We need the shell that closes a hobby servo's gear end and fastens it to its frame. In mm: x from the case's middle toward the shaft, heights from its underside.

Frame: top face at 27, opening 41.2 × 20.3, 4.4 holes on 48.5 × 10. The horn turns above 39.8. The body below ends at 27, 40.34 × 19.34, with a locating rim 0.8 high, 38.3 × 17.3.

Three axes end in this shell:
- x 10.3: bearing 6 × 10 × 3 from 34.9, 145 N sideways; wheel 16.9 across, up to 32.15.
- x −0.1: bush 4.5 × 2.3 from 34.5, 135 N; wheel 14.0, up to 34.35.
- x −9.1: 2 mm pin, up to 36.5; drum 10.5, up to 32.05; pinion 5.6, up to 34.35.

A 2 mm pin on the 16.9 wheel, at radius 6.1, tip at 34.55, must stop ±95° from +x, pressing with 208 N. Thread-forming 2 mm screws rise at (±18, ±7.5) to 33.2. Yearly: 300,000.

The shell carries the bearing and the mounting tabs in one piece, so the shaft's side load goes straight to the frame. It is injection moulded in PA6-GF30, and all inside features must open downward for one core. So both stop lugs begin 5.35 mm from the shaft's axis, just outside the chamfer at the bearing seat's mouth, which reaches 5.32 mm. If they began at 5.1 mm, the chamfer would run in above their inner edges: an undercut of almost 0.2 mm, which would catch the core.

The tabs are 2.5 mm thick, each with a sloping gusset. The bearing seat is 10.04 mm wide, and six round ribs reach in to 9.91 mm. The ring crushes them, so the grip depends little on the moulded diameter. A 0.2 mm relief keeps the roof off the inner ring.

The bush's hole is 0.03 mm tight. The far pin slides into 2.01 mm. Both have chamfered mouths: one leads in the bush, the other finds the standing pin as the shell goes on.

At each end of travel the stop pin beds in a cradle 0.5 mm deep. Its lug is one with roof and side wall, which share the 208 N. The side walls are scooped to clear the 16.9 mm wheel by 0.25 mm. Pilot holes of 1.75 mm, 7.2 mm deep, take the screws.

The part in CadQuery (millimetres):

```python
"""Top case."""

from math import cos, radians, sin, tan
import cadquery as cq

LENGTH, WIDTH, HEIGHT = 40.7, 19.7, 42.9
CORNER_R = 1.4
LOW_SEAM, HIGH_SEAM, SHOULDER_Z = 6.5, 27.0, 35.3
DRAFT = 0.5
SHOW_DRAFT = 1.0
WALL, TOP_WALL, RIB = 1.2, 1.0, 1.1
LEAD_IN, ROOM_R, FLOOR_R = 0.3, 0.55, 0.4  # chamfers of holes; upright and lying corners inside
TOP_LENGTH = LENGTH - 2 * (HIGH_SEAM - LOW_SEAM) * tan(radians(DRAFT))
TOP_WIDTH = TOP_LENGTH - (LENGTH - WIDTH)
SCREW_X, SCREW_Y = 18.0, 7.5
PILOT_D = 1.75
PILOT_DEPTH = 7.2
TOP_BOSS_R = 2.0
TAB_SPAN, TAB_T, TAB_R = 53.7, 2.5, 0.9
TAB_W = 18.6
MOUNT_X, MOUNT_Y, MOUNT_D, MOUNT_SLOT = 48.5, 10.0, 4.4, 2.6  # standard servo mount, holes 48.5 x 10
GUSSET_ROOT, GUSSET_TIP, GUSSET_END = 1.7, 0.6, 26.5
GUSSET_T = 1.3
LAND_H, LAND_INSET = 0.3, 0.5
HUMP_D, HUMP_Z = 18.8, 37.4
ROOF_W, ROOF_END, PANEL_END, PANEL_Z = 16.4, -14.0, 0.8, 37.6
ROOF_R, BLEND_R, PANEL_INSET = 0.7, 2.0, 0.25
PANEL_BUMP_D = 4.6
STEP_D, STEP_Z = 13.6, 37.2
RINGS = ((12.7, 38.5), (11.1, 39.3))  # diameter, top
EDGE_R = 0.3
CEILING_Z, VAULT_Z = 34.4, 36.2  # inside the shoulder and the roof


class Gear:
    def __init__(self, module, teeth, shift):
        self.module, self.teeth, self.shift = module, teeth, shift

    @property
    def pitch_r(self):
        return self.module * self.teeth / 2

    @property
    def tip_r(self):
        return self.pitch_r + self.module * (1 + self.shift)


def gear_pair(module, pinion_teeth, wheel_teeth, shift=0.45):
    """The wheel loses the profile shift that the pinion gains."""
    return Gear(module, pinion_teeth, shift), Gear(module, wheel_teeth, -shift)


PINION_2, WHEEL_3 = gear_pair(0.4, 11, 34)
PINION_3, OUTPUT = gear_pair(0.4, 11, 41, shift=0.36)  # 11.5 : 1 in these two pairs
OUT_X = 10.3
CENTRE_X = OUT_X - OUTPUT.pitch_r - PINION_3.pitch_r
FAR_X = CENTRE_X - WHEEL_3.pitch_r - PINION_2.pitch_r  # the motor stands under the far pin
PIN_D = 2.0
CENTRE_PIN_L = 15.8
FAR_PIN_SEAT = 2.01
END_PLAY, HEAD_ROOM = 0.05, 0.2  # under each gear; over gears and pins
PRESS = 0.03
WHEEL_1_Z = 24.95
WHEEL_3_Z, WHEEL_3_T = 32.45, 1.9
GEARS_TOP = WHEEL_3_Z + WHEEL_3_T
BUSH_L = 4.2
BUSH_Z = WHEEL_1_Z - END_PLAY - BUSH_L
TOP_BUSH_D, TOP_BUSH_L, TOP_BUSH_Z, TOP_BUSH_BOSS_D = 4.5, 2.3, 34.5, 6.3  # it spreads 135 N at stall to 18 MPa
PINS_TOP = BUSH_Z + CENTRE_PIN_L
PIN_BOSS_D, PIN_BOSS_Z = 4.4, GEARS_TOP + HEAD_ROOM
GEAR_GAP = 0.25  # from tooth tips to the case
UPPER_BEARING, UPPER_BEARING_Z = (6.0, 10.0, 3.0), 34.9  # MR106ZZ, static rating 218 N
RING_T, RELIEF = 0.5, 0.2
SEAT_PLAY, CRUSH, CRUSH_R, CRUSH_RIBS = 0.04, 0.045, 0.4, 6  # the top case's seat is clear of the ring, and its ribs grip
SEAT_TOP = UPPER_BEARING_Z + UPPER_BEARING[2]
SHAFT_D = 6.4
SEAT_BOSS_D, SHAFT_HOLE_D = 12.4, 6.4
STOP_R = 6.1
STOP_ANGLE = 95
LUG_T, LUG_R, LUG_Z, CRADLE = 3.9, 5.35, 32.5, 0.5  # the lugs begin outside the bearing seat's chamfer, so that the core draws
SCREW_PLACES = [(i * SCREW_X, j * SCREW_Y) for i in (-1, 1) for j in (-1, 1)]


def level(z, x=0):
    return cq.Workplane("XY", origin=(x, 0, z))


def lean(height, angle=DRAFT):
    """How far a drafted wall leans in over this height."""
    return height * tan(radians(angle))


def rounded(length, width, r):
    return cq.Sketch().rect(length, width).vertices().fillet(r).reset()


def room_outline(length, width, boss_r, corner_r):
    """The inside of a shell, less its four screw bosses."""
    x, y = SCREW_X - boss_r, SCREW_Y - boss_r
    return (
        cq.Sketch()
        .rect(length, 2 * y)
        .rect(2 * x, width)
        .clean()
        .vertices(cq.selectors.BoxSelector((-x - 0.1, -y - 0.1, -1), (x + 0.1, y + 0.1, 1)))
        .fillet(boss_r)
        .reset()
        .vertices(">X or <X or >Y or <Y")
        .fillet(corner_r)
        .reset()
    )


def shell_room(length, width, boss_r, mouth_z, end_z):
    """The room in a shell: it narrows by the draft from its mouth to its closed end, which is rounded."""
    inset = lean(end_z - mouth_z)
    mouth = room_outline(length, width, boss_r, ROOM_R)
    end = room_outline(length - 2 * inset, width - 2 * inset, boss_r + inset, ROOM_R)
    return (
        level(mouth_z)
        .placeSketch(mouth, end.moved(cq.Location(cq.Vector(0, 0, end_z - mouth_z))))
        .loft(ruled=True)
        .edges(">Z")
        .fillet(FLOOR_R)
    )


def lead_in(d, x, y, z):
    """The cone that chamfers a hole's mouth at z."""
    return cq.Solid.makeCone(d / 2 + LEAD_IN, d / 2 - LEAD_IN, 2 * LEAD_IN, cq.Vector(x, y, z))


room = shell_room(TOP_LENGTH - 2 * TOP_WALL, TOP_WIDTH - 2 * TOP_WALL, TOP_BOSS_R, HIGH_SEAM, CEILING_Z)
inset = 2 * (lean(SHOULDER_Z - HIGH_SEAM, SHOW_DRAFT) + LAND_INSET)
root_z, tab_top = SHOULDER_Z - 0.5, HIGH_SEAM + TAB_T
seat_d = UPPER_BEARING[1] + SEAT_PLAY
bush_d = TOP_BUSH_D - PRESS
mouths = [(seat_d, OUT_X, 0, UPPER_BEARING_Z), (bush_d, CENTRE_X, 0, PIN_BOSS_Z), (FAR_PIN_SEAT, FAR_X, 0, PIN_BOSS_Z)]
mouths += [(PILOT_D, x, y, HIGH_SEAM) for x, y in SCREW_PLACES]

# Mounting tabs, each with two slotted holes
case = (
    level(HIGH_SEAM)
    .placeSketch(rounded(TAB_SPAN, TAB_W, TAB_R))
    .extrude(TAB_T, taper=SHOW_DRAFT)
    .edges(">Z")
    .fillet(EDGE_R)
)
case = case.cut(
    level(tab_top).rarray(MOUNT_X, MOUNT_Y, 2, 2).circle(MOUNT_D / 2).extrude(-TAB_T, taper=SHOW_DRAFT)
)
case = case.cut(
    level(tab_top)
    .rarray(TAB_SPAN, MOUNT_Y, 2, 2)
    .rect(TAB_SPAN - MOUNT_X, MOUNT_SLOT)
    .extrude(-TAB_T, taper=SHOW_DRAFT)
)

# Body up to the shoulder, and the land on it
case = case.union(
    level(HIGH_SEAM)
    .placeSketch(rounded(TOP_LENGTH, TOP_WIDTH, CORNER_R))
    .extrude(SHOULDER_Z - HIGH_SEAM, taper=SHOW_DRAFT)
    .edges(">Z")
    .fillet(EDGE_R)
)
case = case.union(
    level(SHOULDER_Z)
    .placeSketch(rounded(TOP_LENGTH - inset, TOP_WIDTH - inset, CORNER_R - LAND_INSET))
    .extrude(LAND_H, taper=15)
)

# A sloping gusset on each tab
slopes = (
    cq.Workplane("XZ")
    .polyline([
        (-GUSSET_END, HIGH_SEAM),
        (GUSSET_END, HIGH_SEAM),
        (GUSSET_END, tab_top + GUSSET_TIP),
        (TOP_LENGTH / 2 - WALL, tab_top + GUSSET_ROOT),
        (-TOP_LENGTH / 2 + WALL, tab_top + GUSSET_ROOT),
        (-GUSSET_END, tab_top + GUSSET_TIP),
    ])
    .close()
    .extrude(GUSSET_T, both=True)
)
gussets = (
    level(tab_top - EDGE_R)
    .placeSketch(rounded(2 * GUSSET_END, GUSSET_T, EDGE_R))
    .extrude(GUSSET_ROOT + EDGE_R, taper=3)
    .intersect(slopes)
)
gussets = (
    gussets.faces()
    .filter(lambda f: f.normalAt().z > 0.5)
    .edges()
    .filter(lambda e: abs(e.Center().y) > EDGE_R or abs(e.Center().x) > TOP_LENGTH / 2)
    .fillet(EDGE_R / 2)
)
case = case.union(gussets)

# Round step over the far pin, roof with the hump, label panel and the two rings
case = case.union(
    level(root_z, FAR_X)
    .circle(STEP_D / 2)
    .extrude(STEP_Z - root_z, taper=SHOW_DRAFT)
    .edges(">Z")
    .fillet(EDGE_R)
)
roof = (
    cq.Sketch()
    .push([((OUT_X + ROOF_END) / 2, 0)])
    .rect(OUT_X - ROOF_END, ROOF_W)
    .reset()
    .vertices()
    .fillet(ROOF_R)
    .reset()
    .push([(OUT_X, 0)])
    .circle(HUMP_D / 2)
    .reset()
    .clean()
    .vertices(cq.selectors.BoxSelector((CENTRE_X, -WIDTH / 2, -1), (OUT_X, WIDTH / 2, 1)))
    .fillet(BLEND_R)
    .reset()
)
case = case.union(
    level(root_z)
    .placeSketch(roof)
    .extrude(HUMP_Z - root_z, taper=SHOW_DRAFT)
    .edges(">Z")
    .fillet(EDGE_R / 2)
)
panel = (
    cq.Sketch()
    .push([((ROOF_END + PANEL_END) / 2, 0)])
    .rect(PANEL_END - ROOF_END - 2 * PANEL_INSET, ROOF_W - 2 * PANEL_INSET)
    .reset()
    .vertices()
    .fillet(ROOF_R - PANEL_INSET)
    .reset()
    .push([(PANEL_END, 0)])
    .circle(PANEL_BUMP_D / 2)
    .reset()
    .clean()
)
case = case.union(level(HUMP_Z).placeSketch(panel).extrude(PANEL_Z - HUMP_Z, taper=20))
for d, top in RINGS:
    case = case.union(
        level(VAULT_Z, OUT_X)
        .circle(d / 2)
        .extrude(top - VAULT_Z, taper=SHOW_DRAFT)
        .edges(">Z")
        .fillet(EDGE_R)
    )

# Gear room, and the vault under the roof
case = case.cut(room)
vault_l = OUT_X - ROOF_END - WALL
vault = (
    cq.Sketch()
    .push([(OUT_X - vault_l / 2, 0)])
    .rect(vault_l, 2 * (WHEEL_3.tip_r + GEAR_GAP))
    .reset()
    .push([(OUT_X, 0)])
    .circle(HUMP_D / 2 - WALL)
    .reset()
    .clean()
)
case = case.cut(level(CEILING_Z).placeSketch(vault).extrude(VAULT_Z - CEILING_Z, taper=SHOW_DRAFT))

# The side walls are scooped for the output gear's teeth
scoop = (
    cq.Sketch()
    .circle(OUTPUT.tip_r + GEAR_GAP + lean(LUG_Z - HIGH_SEAM))
    .rect(SHAFT_D, WIDTH, mode="i")
)
case = case.cut(level(HIGH_SEAM, OUT_X).placeSketch(scoop).extrude(LUG_Z - HIGH_SEAM, taper=DRAFT))

# Bosses for the upper bearing, the top bush and the far pin, tied by a rib
for x, d, z in (
    (OUT_X, SEAT_BOSS_D, UPPER_BEARING_Z),
    (CENTRE_X, TOP_BUSH_BOSS_D, PIN_BOSS_Z),
    (FAR_X, PIN_BOSS_D, PIN_BOSS_Z),
):
    case = case.union(level(VAULT_Z, x).circle(d / 2).extrude(z - VAULT_Z, taper=SHOW_DRAFT))
case = case.union(
    level(VAULT_Z, (FAR_X + OUT_X) / 2).rect(OUT_X - FAR_X, RIB).extrude(-RIB, taper=SHOW_DRAFT)
)

# Two lugs, one with roof and side wall, end the travel of the stop pin, which beds in a cradle
lug_l = WIDTH / 2 - LUG_R
lug_places = [
    cq.Location((OUT_X, 0, 0), (0, 0, 1), j * STOP_ANGLE)
    * cq.Location((LUG_R + lug_l / 2, j * (PIN_D / 2 - CRADLE + LUG_T / 2), 0))
    for j in (-1, 1)
]
lugs = (
    cq.Sketch()
    .push(lug_places)
    .rect(lug_l, LUG_T)
    .reset()
    .rect(TOP_LENGTH, TOP_WIDTH - TOP_WALL, mode="i")
)
case = case.union(level(SHOULDER_Z).placeSketch(lugs).extrude(LUG_Z - SHOULDER_Z, taper=DRAFT))
lug_roots = lugs.copy().rect(TOP_LENGTH, ROOF_W - EDGE_R, mode="i")
case = case.union(level(VAULT_Z).placeSketch(lug_roots).extrude(SHOULDER_Z - VAULT_Z))
stop_x, stop_y = STOP_R * cos(radians(STOP_ANGLE)), STOP_R * sin(radians(STOP_ANGLE))
case = case.cut(
    level(LUG_Z, OUT_X)
    .pushPoints([(stop_x, stop_y), (stop_x, -stop_y)])
    .circle(PIN_D / 2)
    .extrude(UPPER_BEARING_Z - LUG_Z)
)

# Ribbed bearing seat with a relief over the inner ring; shaft, bush, pin and screw holes
crush_ribs = (
    level(UPPER_BEARING_Z, OUT_X)
    .polarArray(UPPER_BEARING[1] / 2 - CRUSH + CRUSH_R, 180 / CRUSH_RIBS, 360, CRUSH_RIBS)
    .circle(CRUSH_R)
    .extrude(SEAT_TOP - UPPER_BEARING_Z)
)
seat = level(UPPER_BEARING_Z, OUT_X).circle(seat_d / 2).extrude(SEAT_TOP - UPPER_BEARING_Z).cut(crush_ribs)
case = case.cut(seat)
case = case.cut(level(SEAT_TOP, OUT_X).circle(seat_d / 2 - RING_T).extrude(RELIEF))
case = case.cut(level(SEAT_TOP, OUT_X).circle(SHAFT_HOLE_D / 2).extrude(HEIGHT - SEAT_TOP, taper=SHOW_DRAFT))
case = case.cut(level(TOP_BUSH_Z, CENTRE_X).circle(bush_d / 2).extrude(TOP_BUSH_L))
case = case.cut(level(PIN_BOSS_Z, FAR_X).circle(FAR_PIN_SEAT / 2).extrude(PINS_TOP + HEAD_ROOM - PIN_BOSS_Z))
case = case.cut(
    level(HIGH_SEAM).pushPoints(SCREW_PLACES).circle(PILOT_D / 2).extrude(PILOT_DEPTH, taper=DRAFT)
)
for d, x, y, z in mouths:
    case = case.cut(cq.Workplane(obj=lead_in(d, x, y, z)))

result = case
```
